Circuit boards in a satellite are threaded on M3 rods through 3.2 mm holes and clamped by nuts with up to 1 kN a rod. At some places the free height between two neighbours on the rod is 12.28 mm nominal. It has to make up for the scatter of the 1.6 mm boards, because the stack ends in frames whose side screws must meet fixed holes. What fills this height also carries the boards' ground from one to the next. A connector's flank stands 5.8 mm from the rod's axis. 32 are needed a year.

A plain tube round the rod does the whole job. It is drilled and parted from 6061-T6 bar, and its end can be faced to the measured boards, so that the frames' screws line up. Facing only shortens it, and the five boards between two frames, if 10% thin, ask for 5 x 0.16 = 0.8 mm more, so it is parted 1 mm over the nominal length. The nominal length is 12.28 mm.

The bore is 3.2 mm, like the boards' holes, and slips over the M3 rod. The outside is 4.8 mm, which keeps 3.4 mm from the connector. The wall of 0.8 mm has a section of 0.785 x (4.8² - 3.2²) = 10 mm², so 1 kN gives 100 MPa, well under the alloy's yield.

Anodising would insulate the ends. The tube is nickel plated instead, so that it conducts from board to board. It is plated after facing, which would take the nickel off the end.

CAD program (build123d, mm):

```python
"""Short spacer. It is faced to suit the measured boards, so that the frames' screws line up; here at nominal length"""

from build123d import *

LEVELS = (17.5, 106.5, 125.5, 215, 234, 323)  # the rows of countersunk holes
BOARD_T = 1.6
RING_T = 6
SPACER_D, SPACER_BORE = 4.8, 3.2
GAP, LOW_GAP = 15.24, 8.5  # PC/104 board spacing, and a lower one at the power boards
POWER_Z = LEVELS[0] + RING_T / 2 + LOW_GAP
SWITCHING_Z = POWER_Z + BOARD_T + LOW_GAP
COMPUTER_Z = SWITCHING_Z + BOARD_T + GAP
SHORT_GAP = LEVELS[1] - RING_T / 2 - (COMPUTER_Z + 2 * GAP + 3 * BOARD_T)
outside = SPACER_D
bore = SPACER_BORE
length = SHORT_GAP

with BuildPart() as piece:
    with BuildSketch():
        Circle(outside / 2)
        Circle(bore / 2, mode=Mode.SUBTRACT)
    extrude(amount=length)

result = piece.part
```
